- Carries the torch or gripper on a welding robot's last axis.
- Datum: the reducer's output face; z toward the tool, angles from its pin hole.
- Reducer: a 44 mm spigot, 4 mm proud of the fixed case. M4 threads, 9 mm deep, at 17 mm radius, every 45° from 22.5°. A 3 mm reamed hole at 17 mm, 0°.
- Tool: its face is at z 16. It centres on a 68 h7 rim or a 6 H7 bore, with M4 threads at 28 mm radius, at the same angles as the reducer's, and a 4 H7 pin hole at 28 mm, 135°.
- A zeroing gauge enters a 4 mm hole in the rim at z 1, in line with a thread.
- Load: 6 kg tool; 23 N m peak twist.
- Spatter and damp; tools are changed often.
- 600 a year.

Tools locate on the rim and bore, so these can't be painted, yet they sit in spatter and damp. I choose 303 stainless, which stays clean bare and machines well. The round fits are turned; the hole patterns follow on the mill.

The tool face fixes 16 mm of thickness in front of the reducer. Behind that, a rim 2.5 mm deep centres on the 44 mm spigot and stays 1.5 mm clear of the fixed case, for 18.5 mm in all.

Eight M4 screws hold it to the reducer, with their heads sunk 7 mm so that the tool sits flat. That leaves 9 mm under each head, and an M4 × 16 reaches 7 mm into the thread. At 23 N m each holds only 23 / 0.017 / 8 = 169 N by friction. A 3 mm pin in the back clocks the flange, so a replacement keeps the tool's angle. The tool's threads are 9 mm deep.

The model, in build123d:

```python
"""Tool flange. The origin lies on the tool's face, which is z 16 in the brief; z points toward the tool."""

import math
from typing import NamedTuple
from build123d import *

HAND_LENGTH = 140
PITCH = {3: 0.5, 4: 0.7, 5: 0.8, 6: 1, 8: 1.25, 10: 1.5, 12: 1.75}
TAP_DRILL = {3: 2.5, 4: 3.3, 5: 4.2, 6: 5, 8: 6.8, 10: 8.5, 12: 10.2}
CLEAR_DRILL = {3: 3.4, 4: 4.5, 5: 5.5, 6: 6.6, 8: 9, 10: 11, 12: 13.5}
COUNTERBORE = {3: 6.5, 4: 8, 5: 10, 6: 11, 8: 15, 10: 18, 12: 20}
DRILL_POINT = 0.3  # length of a 118 degree point, in diameters
LEAD_IN = 0.5
GAUGE_PIN = 4
GAUGE_SPAN = 22


def up(x, y, z):
    return Plane((x, y, z), (1, 0, 0), (0, 0, 1))


def down(x, y, z):
    return Plane((x, y, z), (1, 0, 0), (0, 0, -1))


def rear(x, y, z):
    return Plane((x, y, z), (0, 1, 0), (1, 0, 0))


def polar(radius, angle):
    return radius * math.cos(math.radians(angle)), radius * math.sin(math.radians(angle))


def ring(d, count):
    """A bolt circle that straddles the x axis."""
    return tuple(polar(d / 2, (k + 0.5) * 360 / count) for k in range(count))


CENTRE = ((0, 0),)


class Holes(NamedTuple):
    """Drilled holes, which may be tapped, reamed or counterbored."""

    face: Plane
    at: tuple
    d: float
    depth: float
    tap: int = 0
    thread: float = 0
    sink: tuple = ()
    ream: bool = False


def tapped(face, at, m, thread):
    return Holes(face, at, TAP_DRILL[m], thread + 3 * PITCH[m], m, thread)


def clearance(face, at, m, wall, sink=0):
    return Holes(face, at, CLEAR_DRILL[m], wall + 1, sink=(COUNTERBORE[m], sink) if sink else ())


def reamed(face, at, d, depth):
    return Holes(face, at, d, depth, ream=True)


def gauge_hole(face):
    return reamed(face, CENTRE, GAUGE_PIN, GAUGE_PIN)


class StrainWave(NamedTuple):
    pilot: float
    flange: float
    flange_t: float
    circle: float
    screw: int
    count: int
    output: float
    length: float
    output_circle: float
    output_count: int
    ratio: int


SW14 = StrainWave(52, 66, 7, 59, 3, 12, 44, 11, 34, 8, 80)  # size 14, J6
SW_OUTPUT_SCREW = 4
SW_OUTPUT_PIN = (3, 8)  # a diamond pin, pressed into the tool flange, which it clocks on the output of J6
NOSE_GAUGE_Z = -103
TOOL_D, TOOL_T, TOOL_RECESS, TOOL_CENTRE, TOOL_CIRCLE, TOOL_PIN, TOOL_PIN_ANGLE = 68, 18.5, 2.5, 6, 56, 4, 135
TOOL_TURN = 180 / SW14.output_count  # from the reducer's pin hole to the next thread; it sets the gauge hole in line with a thread
TOOL_BOLTS = clearance(up(0, 0, 0), ring(SW14.output_circle, SW14.output_count), SW_OUTPUT_SCREW, TOOL_T - TOOL_RECESS, 7)
TOOL_HOLES = tapped(up(0, 0, 0), ring(TOOL_CIRCLE, SW14.output_count), 4, 9)
TOOL_PIN_HOLE = reamed(up(0, 0, 0), (polar(TOOL_CIRCLE / 2, TOOL_PIN_ANGLE),), TOOL_PIN, 7)
TOOL_DOWEL = reamed(down(0, 0, TOOL_RECESS - TOOL_T), ((SW14.output_circle / 2, 0),), SW_OUTPUT_PIN[0], SW_OUTPUT_PIN[1] / 2)
TOOL_GAUGE = gauge_hole(rear(*polar(TOOL_D / 2, -90 - TOOL_TURN), GAUGE_SPAN - NOSE_GAUGE_Z - HAND_LENGTH).rotated((0, 0, -90 - TOOL_TURN)))
TOOL_OUTSIDE = [(TOOL_D / 2 - 1, 0), (TOOL_D / 2, -1), (TOOL_D / 2, LEAD_IN - TOOL_T), (TOOL_D / 2 - LEAD_IN, -TOOL_T)]
TOOL_PILOT = [(SW14.output / 2 + LEAD_IN, -TOOL_T), (SW14.output / 2, LEAD_IN - TOOL_T), (SW14.output / 2, TOOL_RECESS - TOOL_T)]


def outline(points, plane=Plane.XY, rounds=None):
    """A face through points; rounds gives the radius at the corners with those numbers."""
    with BuildSketch(plane) as sketch:
        with BuildLine():
            Polyline(*points, close=True)
        make_face()
        for k, radius in (rounds or {}).items():
            fillet(sketch.vertices().sort_by_distance((*points[k], 0))[0], radius)
    return sketch.sketch


def turned(points, plane=Plane.XY, rounds=None, mode=Mode.ADD):
    """Revolves a profile of (radius, height) about the plane's z axis."""
    side = Plane(plane.origin, plane.x_dir, -plane.y_dir)
    return revolve(outline(points, side, rounds), Axis(plane.origin, plane.z_dir), mode=mode)


def drill(*patterns):
    for holes in patterns:
        points, top = [(0, 0.5)], 0.5
        for d, depth in (holes.sink or (0, 0), (holes.tap, holes.thread), (holes.d, holes.depth)):
            if d:
                points += [(d / 2, top), (d / 2, -depth)]
                top = -depth
        hole = turned([*points, (0, top - DRILL_POINT * holes.d)], mode=Mode.PRIVATE)
        with Locations(holes.face), Locations(*holes.at):
            add(hole, mode=Mode.SUBTRACT)


with BuildPart() as flange:
    turned([(TOOL_CENTRE / 2, 0), *TOOL_OUTSIDE, *TOOL_PILOT, (TOOL_CENTRE / 2, TOOL_RECESS - TOOL_T)])
    drill(TOOL_BOLTS, TOOL_HOLES, TOOL_PIN_HOLE, TOOL_DOWEL, TOOL_GAUGE)

result = flange.part
```
